A wire across the truck resists body roll by twisting. This arm turns the motion of a drop link into that twist. Datum: the wire's axis, with distances in mm along the arm.

- Hub: 8 mm in diameter, with an M4 thread straight through it
- End fitting: face at 46, with an M3 thread 7 mm deep
- The drop link pulls at 70, square to the arm
- The wire twists up to 40° and gives 0.6 N m, reversing with every bump
- Nothing may stand out of the hub's far side
- Outdoors, in mud and water
- 40 a year

The pull is small, 0.6 / 0.07 = 8.6 N, but it reverses constantly on a thin rod. Where the M4 thread leaves the hub, its 3.1 mm core bends at about 190 MPa. At the 2.25 mm neck before the M3 stud the lever is only 24 mm, and the stress is much the same. Plain aluminium would tire at that level, so I use 42CrMo4, hardened and tempered, with zinc plating against rust.

The arm is a 4 mm rod, threaded at its full diameter where it enters the hub. A smaller stud there would weaken the most loaded place. It stops 3.4 mm past the axis, 0.6 mm short of the hub's far side. At the other end a shoulder at 46 sets the fitting's position, and the stud reaches 6 mm into its thread.

The model, in build123d:

```python
"""Sway arm."""

from build123d import *

PITCH = {2: 0.4, 3: 0.5, 4: 0.7}
SWAY_ROD_D = 4
CLEVIS_FROM = 46


def section(*corners):
    """The half section of a round piece from its corners (diameter, z); a third number chamfers that corner."""
    points, flat = [], [Vector(c[0] / 2, c[1]) for c in corners]
    for k, corner in enumerate(corners):
        sides = (flat[k - 1], flat[(k + 1) % len(flat)])
        points += [flat[k] + (side - flat[k]).normalized() * corner[2] for side in sides] if len(corner) > 2 else [flat[k]]
    with BuildSketch(Plane.XZ) as sketch:
        with BuildLine():
            Polyline(*points, close=True)
        make_face()
    return sketch.sketch


SWAY_STUD, SWAY_ROOT, SWAY_NECK = 6, 3.4, 2.25  # both threads go in with thread lock

relief, tip = CLEVIS_FROM + 2 * PITCH[3], CLEVIS_FROM + SWAY_STUD
with BuildPart() as arm:
    revolve(section((0, -SWAY_ROOT), (SWAY_ROD_D, -SWAY_ROOT, 0.4), (SWAY_ROD_D, CLEVIS_FROM, 0.2), (SWAY_NECK, CLEVIS_FROM), (SWAY_NECK, relief), (3, relief), (3, tip, 0.4), (0, tip)))

result = arm.part
```
